One sheet closes each pack of interlocked 0.5 mm rotor sheets in a ten-pole motor, so 10,000 are needed a year. The sheet before it presents five round pegs, 3.0 mm across and 0.25 high, at a 29 mm radius and 72° apart, each under the middle of a magnet; a flat ring lies against its other face. From the rotor's axis, the shaft's seat is 34.05 mm across and grips the pack, and ten magnets 19 mm wide lie with flat undersides 34 mm out, their crowns at 38.2. Each magnet pushes sideways with 44 N at peak torque.

If the last sheet had pegs of its own, they would hold the ring off and lock one pack to the next in the die. So this sheet is pierced right through at those five places.

The holes are 2.98 mm, 0.02 under the pegs, which press in and hold. The sheet comes from the same strip and die as the rest of the pack, hence 0.5 mm M400-50A.

Ten flats lie 34 mm from the axis, each 19.2 mm wide, which gives a magnet 0.1 mm on each side. The ribs left between them reach a diameter of 72.4 mm. They stand about 0.9 mm above the flats, place the magnets and take their sideways push, and stay well below the crowns.

The bore is 34.0 mm, a 0.05 mm press on the shaft. Five further holes of 6 mm lie on a 50 mm circle, also under magnet middles, where little flux runs round the core.

The part in OpenSCAD (millimetres):

```openscad
// Rotor end lamination. Pierced in place of the pegs: it ends the pack.

$fn = 180;

SHEET = 0.5;
CORE_BORE = 34;
POLES = 10;
MAGNET_SEAT = 34;
MAGNET_W = 19;
ROTOR_D = 72.4;  // over the ribs between the magnets
ROTOR_PCD = 50;
ROTOR_HOLE = 6;
LOCK_PCD = 58;
LOCK_D = 3;
LOCK_FIT = 0.02;

module polar(radius, count, start) {
    for (i = [0 : count - 1])
        rotate(start + i * 360 / count)
            translate([radius, 0])
                children();
}

module rotor_outline() {
    difference() {
        circle(d = ROTOR_D);
        polar(MAGNET_SEAT + 2, POLES, 90)
            square([4, MAGNET_W + 0.2], center = true);
        circle(d = CORE_BORE);
        polar(ROTOR_PCD / 2, 5, 90)
            circle(d = ROTOR_HOLE);
    }
}

linear_extrude(SHEET)
    difference() {
        rotor_outline();
        polar(LOCK_PCD / 2, 5, 270)
            circle(d = LOCK_D - LOCK_FIT);
    }
```
